A crop-spraying quadcopter folds its arms sideways by hand. I need the half of the joint that swings with the rotor, 1,200 a year.

Take the joint face on the arm's axis as datum, x outboard, y toward the pivot, mm. The 35 mm outboard tube starts at x 5.5 and has 3.2 holes above and below at x 21. The fixed half butts at x 0 with a face 42 high. At y 26.5 it has a fork, open from z -10 to 10.3 and 8 deep behind the face, with a vertical 6 mm screw at x 0. Two bushes run on it, 8 outside, with flanges 1 thick. Behind the fork a stop face lies at y 26.5, x -8 to -18; the arm must stop there at 130 degrees.

The fixed half's flank is at y -22.7, with the lock's hole at x -11. The lock's barrel is 9 mm, with an 8 mm long press seat under its flange. Cables pass in a 24 mm bush. The rotor lifts 150 N at x 278.

The part must hold 42 N m (150 N x 278 mm) and keep three features true to each other: pivot, lock and tube bore. I mill it from one bar of 6061-T6.

The knuckle is 18 mm high; with a bush flange above and below it fills 20 mm of the fork. Its radius is 6 mm, which leaves 2 mm of metal round the pressed bushes and lets it turn inside the 8 mm recess. A heel on it has a face lying on a line through the pivot, so at 130 degrees it lands flat on the stop.

On the other side a cheek reaches 18 mm back over the fixed half's flank, with 0.3 mm of play. It is 8 mm thick, to suit the barrel's seat, and holds the lock square across the joint.

The flange is 7 mm thick and 42 mm high, the full height of the face it meets, since height is the lever against bending. The tube sits 41.5 mm deep in a slit sleeve with one M3 clamp screw; M3 screws above and below enter its holes.

The part in build123d (millimetres):

```python
"""Outer hinge."""

import math
from collections import namedtuple
from build123d import *

SLEEVE_D = 39
SLEEVE_BORE = 35.1
SLEEVE_FLAT = 20.6
CABLE_BORE = 24
EAR_W, EAR_DROP, EAR_SCREW_Z, EAR_BLEND, EAR_L, SLIT_W, SLIT_PAST = 13, 28.5, -25, 6.5, 10, 2.5, 7  # the slit runs past the ears
FLANGE_H = 42
FLANGE_Y = 20
OUTER_FLANGE = 7
OUTER_END, OUTER_SEAT, OUTER_SCREW = 47, 5, 21
PIVOT_Y = 26.5
KNUCKLE_R = 6
KNUCKLE_H = 18
BUSH_D = 8
FOLD = 130
HEEL_REACH = 7.8
CHEEK_Y = 23
CHEEK_T = 8
CHEEK_L = 18
LOCK_X = -11
BARREL_D = 9
PITCH = {3: 0.5, 4: 0.7, 5: 0.8, 6: 1, 8: 1.25}
CLEAR = {3: 3.4, 4: 4.5, 5: 5.5}
ON_BASE = (Align.CENTER, Align.CENTER, Align.MIN)
UP = (0, 0, 1)
DOWN = (0, 0, -1)
OUT = (1, 0, 0)
LEFT = (0, 1, 0)
Bore = namedtuple("Bore", "at way d depth tap thread ream through", defaults=(0, 0, False, True))


def sin(a):
    return math.sin(math.radians(a))


def cos(a):
    return math.cos(math.radians(a))


def tan(a):
    return math.tan(math.radians(a))


def polar(r, a, across=0):
    return r * cos(a) - across * sin(a), r * sin(a) + across * cos(a)


def mirrored(points):
    """The right half of an outline, bottom to top, closed by its mirror image."""
    return points + [(-x, y) for x, y in reversed(points) if x]


def block(x, y, z, mode=Mode.ADD):
    """A box between two values on each axis."""
    with Locations((min(x), min(y), min(z))):
        Box(*(abs(b - a) for a, b in (x, y, z)), align=Align.MIN, mode=mode)


def rod(at, way, d, length, mode=Mode.ADD):
    with Locations(Plane(at, z_dir=way)):
        Cylinder(d / 2, length, align=ON_BASE, mode=mode)


def bore(at, way, d, length):
    rod(at, way, d, length, Mode.SUBTRACT)


def tapped(at, way, m, thread, through=False):
    return Bore(at, way, m - PITCH[m], thread + (0 if through else 3 * PITCH[m]), m, thread, through=through)


def drill(holes):
    for h in holes:
        bore(h.at, h.way, h.d, h.depth)
        if h.tap:
            bore(h.at, h.way, h.tap, h.thread)


def sleeve_section():
    """A clamping sleeve with a ridge on top for the upper pin screw, and a keel for the lower one and the ears."""
    with BuildSketch(Plane.YZ) as section:
        Circle(SLEEVE_D / 2)
        Rectangle(EAR_W, EAR_DROP, align=(Align.CENTER, Align.MAX))
        fillet(section.vertices().filter_by(lambda v: -SLEEVE_D / 2 < v.Y < -10), EAR_BLEND)
        Polygon(*mirrored([(0, 0), polar(SLEEVE_D / 2 - 0.1, 58), (4, SLEEVE_FLAT)]), align=None)
    return section.sketch


def sleeve(root, end, ear):
    """The sleeve from root to its mouth at end; the keel stays only at the mouth, and is a low rib behind it."""
    way = math.copysign(1, end - root)
    extrude(Pos(root) * sleeve_section(), abs(end - root), dir=(way, 0, 0))
    block((root, end - way * ear), (-SLEEVE_D / 2, SLEEVE_D / 2), (-EAR_DROP, -SLEEVE_FLAT), Mode.SUBTRACT)


def socket(seat, end, ear):
    """The bore for the 35 mm tube, its lead-in and the slit."""
    way = math.copysign(1, end - seat)
    bore((seat, 0, 0), (way, 0, 0), SLEEVE_BORE, abs(end - seat))
    with Locations(Plane((end - way * 0.4, 0, 0), z_dir=(way, 0, 0))):
        Cone(SLEEVE_BORE / 2, SLEEVE_BORE / 2 + 0.4, 0.4, align=ON_BASE, mode=Mode.SUBTRACT)
    with BuildSketch(Plane((end, 0, -EAR_DROP))) as slit:
        SlotOverall(2 * (ear + SLIT_PAST), SLIT_W)
    extrude(slit.sketch, EAR_DROP / 2, dir=UP, mode=Mode.SUBTRACT)


def ear_holes(at, width=EAR_W):
    """Clear through the first ear, tapped through the second."""
    x, z = at
    return [Bore((x, -width / 2, z), LEFT, CLEAR[3], width / 2 - 0.6, through=False), tapped((x, 0, z), LEFT, 3, width / 2, True)]


def pin_hole(x, way=DOWN):
    return tapped((x, 0, -way[2] * SLEEVE_FLAT), way, 3, 3.2, True)


OUTER_EAR = OUTER_END - EAR_L / 2
HEEL = [(y / tan(180 - FOLD), y) for y in (HEEL_REACH, KNUCKLE_R)]  # tip and root of its face, from the pivot
OUTER_HINGE_HOLES = [*(pin_hole(OUTER_SCREW, way) for way in (DOWN, UP)), *ear_holes((OUTER_EAR, EAR_SCREW_Z)),
                     Bore((0, PIVOT_Y, KNUCKLE_H / 2), DOWN, BUSH_D, KNUCKLE_H, ream=True),
                     Bore((LOCK_X, -CHEEK_Y - CHEEK_T, 0), LEFT, BARREL_D, CHEEK_T, ream=True)]

half, foot = FLANGE_H / 2, FLANGE_Y - PIVOT_Y
with BuildPart() as hinge:
    sleeve(OUTER_FLANGE, OUTER_END, EAR_L)
    block((0, OUTER_FLANGE), (-CHEEK_Y - CHEEK_T, FLANGE_Y), (-half, half))
    block((-CHEEK_L, 0), (-CHEEK_Y - CHEEK_T, -CHEEK_Y), (-half, half))
    with BuildSketch(Plane((0, PIVOT_Y, 0))):
        Circle(KNUCKLE_R)
        Polygon((0, foot), (OUTER_FLANGE, foot), (OUTER_FLANGE, HEEL_REACH), *HEEL, (0, KNUCKLE_R), align=None)
    extrude(amount=KNUCKLE_H / 2, both=True)
    socket(OUTER_SEAT, OUTER_END, EAR_L)
    bore((0, 0, 0), OUT, CABLE_BORE, OUTER_SEAT)
    drill(OUTER_HINGE_HOLES)

result = hinge.part
```
